Four legs carry a 27 kg spraying drone, two to each landing skid, leaning 17 degrees from upright. Along the leg from the skid's axis, the lower fitting has its shoulder at 16 and a plug that stands up inside the leg to 46. The upper socket takes hold from 396 to 434, where it ends. Both fittings are moulded to suit whatever section is chosen. A landing with drift pushes each leg sideways with 125 N at the skid, in the plane of its lean. Bent legs are replaced in the field with hand tools. They stand in spray and wet grass; 1,600 are needed a year.

Bending at the upper socket's mouth decides the section: 125 N x 396 x cos 17 = 47 N m.

A round tube in 6061-T6, 20 x 1, has a section modulus of 270 mm3, so it sees 175 MPa. Its share of the weight, 66 N at a lever of 116, can add 28. The yield is about 275 MPa; a 16 x 1 tube would see 285 from the side load alone and bend.

The leg is stock tube sawn to 418, which fills the distance from shoulder to socket floor. Two cross holes are drilled in a jig:

- 4.5 for an M4 bolt, 22 from the top. That is 16 inside the socket, past the peak of bending.
- 3.4 for an M3 bolt, 16 from the bottom, where the moment is small. It runs square to the upper hole.

Through bolts let a crew change a leg with hex keys and spanners. Paint protects the tube.

The part in CadQuery (millimetres):

```python
"""Leg, along z from its lower end, which lies 16 from the skid's axis. The plane of its lean is XZ."""

import cadquery as cq

TUBE_WALL = 1
M3_CLEAR = 3.4
M4_CLEAR = 4.5
LEG_D = 20
LEG_L = 418
LEG_BOLT_IN = 16
SOCKET_BOLT_IN = 22

result = (
    cq.Workplane("XY")
    .circle(LEG_D / 2)
    .circle(LEG_D / 2 - TUBE_WALL)
    .extrude(LEG_L)
    .cut(cq.Workplane("XZ").center(0, LEG_BOLT_IN).circle(M3_CLEAR / 2).extrude(15, both=True))
    .cut(cq.Workplane("YZ").center(0, LEG_L - SOCKET_BOLT_IN).circle(M4_CLEAR / 2).extrude(15, both=True))
)
```
